- Shuts the underside of a robot's wrist-belt room, so that fingers and leads stay out of it. Datum: wrist axis, x forward.
- Above it lies a spacer, 42 mm wide, ending 20.4 ahead of the axis with corners of radius 16. The forearm's front face is at x = -62.6.
- Screws: M3 thread-forming, through the spacer at (-55.6, ±17.2), (-25.1, ±17.2), (13.9, ±12). They reach 6 mm below it.
- The spacer has recesses 1 deep at those screws: round, 6.5 wide, at the front pair; slots 7.5 wide at the others.
- The wrist turns 7 mm below the spacer; a cable tie round its motor stands 0.3 higher and passes under the cap. Its pin, 12 across, comes up through the cap.
- Indoor use, no load but the screws. 150 a year.

The wrist leaves 7 mm, and I use 6, which keeps 1 mm between the cap and the turning part, and 0.7 at the cable tie. The screws then end flush with the underside.

Thread in plastic is what limits this piece. A boss 6 across and 1 high at each hole rises into the spacer's recess and makes the thread 7 long. The front pair fits its round recesses with 0.5 of play and places the cap. The other four stand loosely in their slots, so printing errors between six holes can't stop it going on.

It is printed solid in PLA, because the 2.55 pilots need full material round them. The outline follows the spacer and starts 0.3 ahead of the forearm's face. A 13 mm hole gives the pin 0.5 all round.

CAD program (CadQuery, mm):

```python
"""Belt cap. Shuts the wrist belt's room from below. The wrist axis is at x = FOREARM, and the spacer's underside at z = 0."""

import cadquery as cq

FOREARM = 222.6
PILOT = {2: 1.7, 3: 2.55}  # for thread-forming screws in plastic
J5_FRONT = 160
SIDE_FRONT, SIDE_NOSE_HALF = 243, 21
BELT_CAP = 6
NOSE_BOSS = (6, 1)  # lengthens the threads in the belt cap
NOSE_SCREWS = [(u, s * v) for u, v in ((167, 17.2), (197.5, 17.2), (236.5, 12)) for s in (1, -1)]

REAR = J5_FRONT + 0.3

part = (
    cq.Workplane("XY", origin=(REAR, 0, -BELT_CAP))
    .box(SIDE_FRONT - REAR, 2 * SIDE_NOSE_HALF, BELT_CAP, centered=(False, True, False))
    .edges("|Z and >X")
    .fillet(16)
    .copyWorkplane(cq.Workplane("XY", origin=(0, 0, NOSE_BOSS[1])))
    .pushPoints(NOSE_SCREWS)
    .circle(NOSE_BOSS[0] / 2)
    .extrude(-NOSE_BOSS[1])
    .pushPoints(NOSE_SCREWS)
    .hole(PILOT[3])
    .pushPoints([(FOREARM, 0)])
    .hole(13)
)

result = part
```
